A small drone's camera needs a support that sets its tilt and stops it sliding back out of its lens opening. Take the datum at the middle of the foam pad's top face, y rearward, z up. The pad, 12 x 6 mm, is stuck to your part and pushes it up.

The camera has two upright circuit boards, 12.4 mm wide and 0.8 mm thick, 2.4 mm apart, their tops leaning back 10°. The front board's lower front edge is at y -1.6, z 2.2; the rear board's lower rear edge is at y 2.3, z 1.5.

The cover has a rib in each cheek: 0.8 mm thick, centred on y 0.5, inner edge at |x| 6.65, foot at z 1.2. The cheeks leave |x| 8.0 free. Your part must stay on those ribs when the cover is lifted, yet pull off by hand. In a crash the camera pushes with 2.5 N along its axis. Make 100,000 a year.

I mould it in ABS, because the pad's adhesive holds well on it and it is stiff enough for a small press fit. The underside is flat, for the pad and for a simple two-plate tool.

The floor is 1.2 mm thick, so it meets the ribs' feet. Two ribs on it, 3 mm each side of the middle, slope at 10° and seat the boards' lower edges. A tooth on each stands 0.9 mm up between the boards with 0.15 mm of play at its foot. The two teeth share the 2.5 N over about 5 mm², or 0.5 MPa.

At each end a 1.2 mm jaw stands beside the boards, 0.15 mm clear, which centres the camera. A slot in each jaw, 0.72 mm wide at its root, presses lightly on the 0.8 mm rib: enough to stay put, and loose enough to pull off. The slots' mouths are chamfered to find the ribs.

The model, in build123d:

```python
"""Camera cradle. Two sloping ribs set the camera's tilt, a tooth on each stands between its boards, and two slotted jaws take the canopy's ribs.."""

from math import cos, radians, sin
from build123d import *

DRAFT = 1
POST_TOP = 23
KEY_Y = -3.1
KEY_T = 0.8
BOARD_T = 0.8
BOARD_TOP = POST_TOP + BOARD_T
LENS_Y, LENS_Z, LENS_TILT = -13.4, 34.2, 10
CAMERA_W = 12.4
CAMERA_LOW = 5
CAMERA_PCB = 0.8
SENSOR_AT = 9.2
SENDER_AT = 12.4
PAD_L = 6
PAD_Y = -3.6
PAD_FITTED = 1.7
CRADLE_T, CRADLE_RIB_X, JAW_L, JAW_H, CRADLE_PLAY = 1.2, 3, 5, 4.4, 0.15
JAW_SLOT = KEY_T - 0.08  # a light press on the ribs: the cradle stays in the lifted canopy, and pulls out to free the camera
CRADLE_Z = BOARD_TOP + PAD_FITTED
ON_FLOOR = (Align.CENTER, Align.CENTER, Align.MIN)
LENS_PLANE = Plane(origin=(0, LENS_Y, LENS_Z), x_dir=(-1, 0, 0), z_dir=(0, cos(radians(LENS_TILT)), -sin(radians(LENS_TILT))))
CRADLE_W = CAMERA_W + 2 * (CRADLE_PLAY + CRADLE_T)

def seat(back, up=0):
    point = LENS_PLANE.from_local_coords((0, -CAMERA_LOW + up, back))
    return point.Y - PAD_Y, point.Z - CRADLE_Z

front, rear = SENSOR_AT + CAMERA_PCB + CRADLE_PLAY, SENDER_AT - CRADLE_PLAY
first, last = seat(SENSOR_AT - 1), seat(SENDER_AT + CAMERA_PCB + 0.4)
with BuildPart() as cradle:
    Box(CRADLE_W, PAD_L, CRADLE_T, align=ON_FLOOR)
    for side in (1, -1):
        with BuildSketch(Plane.YZ.offset(side * CRADLE_RIB_X)):
            Polygon((first[0], 0), (last[0], 0), last, seat(rear), seat(rear - 0.5, 0.9), seat(front + 0.2, 0.9), seat(front), first, align=None)
        extrude(amount=CRADLE_T / 2, both=True)
        with BuildSketch(Plane.XY.offset(CRADLE_T)):
            with Locations((side * (CRADLE_W - CRADLE_T) / 2, (PAD_L - JAW_L) / 2)):
                Rectangle(CRADLE_T, JAW_L)
            with Locations((0, KEY_Y - PAD_Y)):
                Rectangle(CRADLE_W, JAW_SLOT, mode=Mode.SUBTRACT)
        extrude(amount=JAW_H - CRADLE_T, taper=DRAFT)
    tips = cradle.edges().group_by(Axis.Z)[-1]
    chamfer(tips.filter_by(lambda e: abs(e.center().X) < CRADLE_W / 2 - CRADLE_T + 0.2 or abs(e.center().Y + PAD_Y - KEY_Y) < JAW_SLOT / 2 + 0.2), 0.3)

result = cradle.part
```
